One long side of a quadcopter's battery box hangs from the body plate and carries the box's floor. It also holds the keepers for the door's latches. Datum: the middle of its lower edge, X away from the door, Z up.

The body plate and the floor are 166 mm apart, each 2 mm thick, with slots for 20 mm tabs at X ±74. The slots are 1.7 mm wide. The door's inner face is at X −144, and the floor ends at X 147. M3 screws enter corner blocks at X ±37 and ±112, 8 mm from each plate. Two keepers and the post behind them, 8 mm square in aluminium 6061-T6, take M3 screws at X −137.5, Z 41, 61, 98 and 118.

Half of the 190 N of battery and payload hangs on this panel, and each latch pulls with 140 N round the box's corner, 105 N of it square to the panel and inward. The 9 kg battery needs cooling air from the side. Volume is 120 a year.

The weight is a small load, 95 N in hover, and lies in the panel's plane. A 1.5 mm carbon-epoxy sheet is ample, and routing cuts outline, tabs, slots and holes together.

The panel is 288 × 166 mm, so the door closes on its front edge. Two tabs at top and bottom pass through the 2 mm plates and locate it. Their ends are chamfered for entry, and small round reliefs at their roots let the shoulders sit flat.

Cooling air comes through twelve upright slots of 10 × 60 mm, in two rows. At a pitch of 37 mm they leave 27 mm wide strips between them, and the corner-block screws fall in line with these strips or with the end margins. Upright slots keep the strips continuous from plate to plate, the way the weight pulls.

The front margin has no slots, so the keepers' four holes have whole material around them. The post behind stiffens that edge and takes the latches' inward push, 105 N at each keeper. Over its 166 mm this bends it with about 5.8 N m, or 110 MPa at its screw holes, less than half of the 240 MPa at which the alloy yields.

The model, in build123d:

```python
"""Latch side, drawn flat: its height, the brief's Z, runs along Y here, and its thickness along Z."""

from build123d import *

PLATE_T, PANEL_T = 2, 1.5
M3_FREE = 3.2
SMALL_EDGE = 0.3
TAB_L = 20
TAB_RELIEF = 1.7
BOX_X = 144
BOX_H = 166
VENT_W, VENT_L, VENT_PITCH, VENT_COUNT, VENT_ROWS = 10, 60, 37, 6, (44, 116)
SIDE_TABS = (-74, 74)
BLOCK_AT = (-112, -37, 37, 112)
BLOCK_SCREW_Z = 8
FITTING_Z, FITTING_PITCH = (51, 108), 20  # middles of the latch keepers over the floor; the pitch of each one's screws
KEEPER_HOLE = 8
DOOR_FACE = -BOX_X - PANEL_T
KEEPER_X = DOOR_FACE + KEEPER_HOLE


def grid(xs, ys):
    return [(x, y) for x in xs for y in ys]


def pair(pitch, middle=0):
    return (middle - pitch / 2, middle + pitch / 2)


FITTING_ROWS = [z for middle in FITTING_Z for z in pair(FITTING_PITCH, middle)]


def tabbed_panel(left, right, height, tabs):
    """A panel that stands on Y = 0, with tabs into the plates under and over it."""
    with BuildSketch() as sketch:
        with Locations(((left + right) / 2, height / 2)):
            Rectangle(right - left, height)
        with Locations([(x, height / 2) for x in tabs]):
            Rectangle(TAB_L, height + 2 * PLATE_T)
        chamfer([v for v in sketch.vertices() if not -1 < v.Y < height + 1], SMALL_EDGE)
        with Locations(grid([x for tab in tabs for x in pair(TAB_L + TAB_RELIEF, tab)], (0, height))):
            Circle(TAB_RELIEF / 2, mode=Mode.SUBTRACT)
    return sketch.sketch


front = -BOX_X
fitting_x = KEEPER_X

with BuildPart() as part:
    with BuildSketch():
        add(tabbed_panel(front, BOX_X, BOX_H, SIDE_TABS))
        with Locations([(0, z) for z in VENT_ROWS]), GridLocations(VENT_PITCH, 0, VENT_COUNT, 1):
            SlotOverall(VENT_L, VENT_W, rotation=90, mode=Mode.SUBTRACT)
        with Locations(grid(BLOCK_AT, (BLOCK_SCREW_Z, BOX_H - BLOCK_SCREW_Z)) + grid([fitting_x], FITTING_ROWS)):
            Circle(M3_FREE / 2, mode=Mode.SUBTRACT)
    extrude(amount=PANEL_T)

result = part.part
```
